Closes a gauge port in the side of a vacuum pump's aluminium frame until a user needs it. There are two ports per pump, so 10,000 plugs a year.
- Port thread M10 x 1. It opens into the vacuum chamber about 5 mm below the seat face; nothing may reach deeper than 6 mm, as a part moves there.
- Counterbore in the seat face: 14 mm diameter, 1.1 mm deep, for an O-ring 10.5 x 1.5.
- The seat face lies in a round spot face of 20 mm diameter, 2.8 mm below the frame's side.
- Must not stand more than 2 mm proud of the frame's side.
- Vacuum inside, room air outside.
- Taken out and refitted by users, with common tools.

Air presses on the plug with only about 15 N, so sealing and repeated use decide. Stainless 303 cuts freely, needs no coating in vacuum and does not wear at the corners as aluminium would. Turned from hexagon bar, the head needs no milling.

The hexagon is 15 mm across flats. It has to cover the 14 mm counterbore; a 14 mm hexagon would end exactly at its edge. The head bottoms on metal, so the O-ring is always squeezed from 1.5 to 1.1 mm, 27%.

A 3.5 mm head stands 0.7 mm proud. The shank is 6 mm long, the most allowed, and ends 0.9 mm past the chamber's wall, with a 0.6 mm lead-in, which leaves about 4 mm of thread in the frame. The price of the small spot face is 1.3 mm round the hexagon's corners: an ordinary 15 mm socket is about 21 mm across outside and does not enter the 20 mm spot face, and the 0.7 mm that stands proud is too little to grip. So the head has a hexagon socket 5 mm across flats and 4 mm deep, broached in the lathe, for a common hex key. The 5.5 mm of metal under it has room for the pilot drill's point and keeps the plug tight.

CAD program (OpenSCAD, mm):

```openscad
// Side plug.

$fn = 96;

PLUG_THREAD = 10;
PLUG_AF = 15;
PLUG_HEAD = 3.5;
PLUG_L = 6;
SOCKET_AF = 5;  // for a common hex key
SOCKET_DEEP = 4;

eps = 0.01;

// outline: [diameter, z] points
module turned(outline) {
    rotate_extrude()
        polygon([for (p = outline) [p[0] / 2, p[1]]]);
}

module hexagon(across, start, end) {
    translate([0, 0, start])
        linear_extrude(end - start)
            circle(d = across / cos(30), $fn = 6);
}

difference() {
    union() {
        difference() {
            hexagon(PLUG_AF, 0, PLUG_HEAD);
            turned([
                [PLUG_AF - 0.4, PLUG_HEAD],
                [PLUG_AF + 3, PLUG_HEAD - 1],
                [PLUG_AF + 3, PLUG_HEAD + eps],
                [PLUG_AF - 0.4, PLUG_HEAD + eps]
            ]);
        }
        turned([
            [0, -PLUG_L],
            [PLUG_THREAD - 1.2, -PLUG_L],
            [PLUG_THREAD, 0.6 - PLUG_L],
            [PLUG_THREAD, eps],
            [0, eps]
        ]);
    }
    hexagon(SOCKET_AF, PLUG_HEAD - SOCKET_DEEP, PLUG_HEAD + eps);
}
```
